- Carries a glass code disc on the tail of a servo motor's shaft.
- Datum: the shaft's end face, z = 0, with z pointing away from the motor.
- Shaft tail: diameter 7.98, free from z = −6.8. It has an M3 thread in its end and a slot 2.05 wide and 4.9 long, open at the end, with its floor 2.8 from the axis.
- Disc: bore 11, outside 29, 1 thick, seated at z = −1. It is read at radius 12.
- A fixed ring of bore 18 surrounds the hub from z = −6 to −4.5.
- A circuit board of bore 13 begins at z = 2.5.
- Speed to 5,000 rpm; the disc must never slip in angle. Remaining run-out is measured and corrected electronically.
- Clean, closed space; 100,000 a year.

Run-out matters most here. At radius 12, 0.01 mm off centre already reads as 0.05°. A turned part can have its disc seat cut true to its bore, and free-cutting brass does that quickly.

The 8.0 bore slides on the 7.98 tail, and the 10.98 seat takes the disc's 11 bore. Each fit can shift the disc by about 0.01, which is left to the electronic correction.

A flange of diameter 15 backs the glass, which is glued to it, and clears the fixed ring by 1.5. The bore ends in a 2 mm web that rests on the shaft's end, so one M3 screw through it sets the height and clamps the hub. The hub stops 0.5 short of the board.

A screw alone could let the hub creep round, so a 2 mm radial hole takes a dowel that reaches into the shaft's slot. The slot leaves the dowel 0.05 of play, which still lets the hub turn about 0.7°. Within that the screw must hold, with its thread locked. At a pull of 1,000 N, friction of 0.15 and a mean radius of 3 mm, it grips with 0.45 N·m. Hub and disc, about 4.2 × 10⁻⁷ kg·m², would need that much only if they reached 5,000 rpm in 0.5 ms, and the motor takes several times as long.

CAD program (build123d, mm):

```python
"""Encoder hub. The shaft's end face, the brief's datum, lies at z = 138 here (TAIL_END); z points away from the motor."""

from build123d import *

LEAD_IN = 0.4
CLEAR = {2: 2.4, 2.5: 2.9, 3: 3.4}  # clearance holes
TAIL_END = 138
DOWEL_D = 2
HUB_DOWEL_Z = 134.5
ENC_HUB_Z, ENC_HUB_D, ENC_HUB_END, ENC_FLANGE_D, ENC_HUB_BORE = 131.5, 10.98, 140, 15, 8
CODE_Z = 137
UP = (Align.CENTER, Align.CENTER, Align.MIN)
CUT = Mode.SUBTRACT


def outline(points, plane=Plane.XY, radius=0):
    with BuildSketch(plane) as sketch:
        with BuildLine():
            Polyline(*points, close=True)
        make_face()
        if radius:
            fillet(sketch.vertices(), radius)
    return sketch.sketch


def turned(points, mode=Mode.ADD):
    """Revolves a section of (radius, z) points about Z."""
    revolve(outline(points, Plane.XZ), Axis.Z, mode=mode)


def facing(origin, direction):
    """A place whose Z points along direction."""
    return Plane(origin, z_dir=direction).location


def encoder_hub_outside():
    r, rim = ENC_HUB_D / 2, ENC_FLANGE_D / 2
    return [(r - LEAD_IN, ENC_HUB_END), (r, ENC_HUB_END - LEAD_IN), (r, CODE_Z), (rim, CODE_Z), (rim, ENC_HUB_Z + LEAD_IN), (rim - LEAD_IN, ENC_HUB_Z)]


def encoder_hub_inside():
    r = ENC_HUB_BORE / 2
    return [(r + LEAD_IN, ENC_HUB_Z), (r, ENC_HUB_Z + LEAD_IN), (r, TAIL_END), (CLEAR[3] / 2, TAIL_END), (CLEAR[3] / 2, ENC_HUB_END)]


with BuildPart() as hub:
    turned(encoder_hub_outside() + encoder_hub_inside())
    with Locations(facing((0, 0, HUB_DOWEL_Z), (0, 1, 0))):
        Cylinder(DOWEL_D / 2, ENC_FLANGE_D, align=UP, mode=CUT)

result = hub.part
```
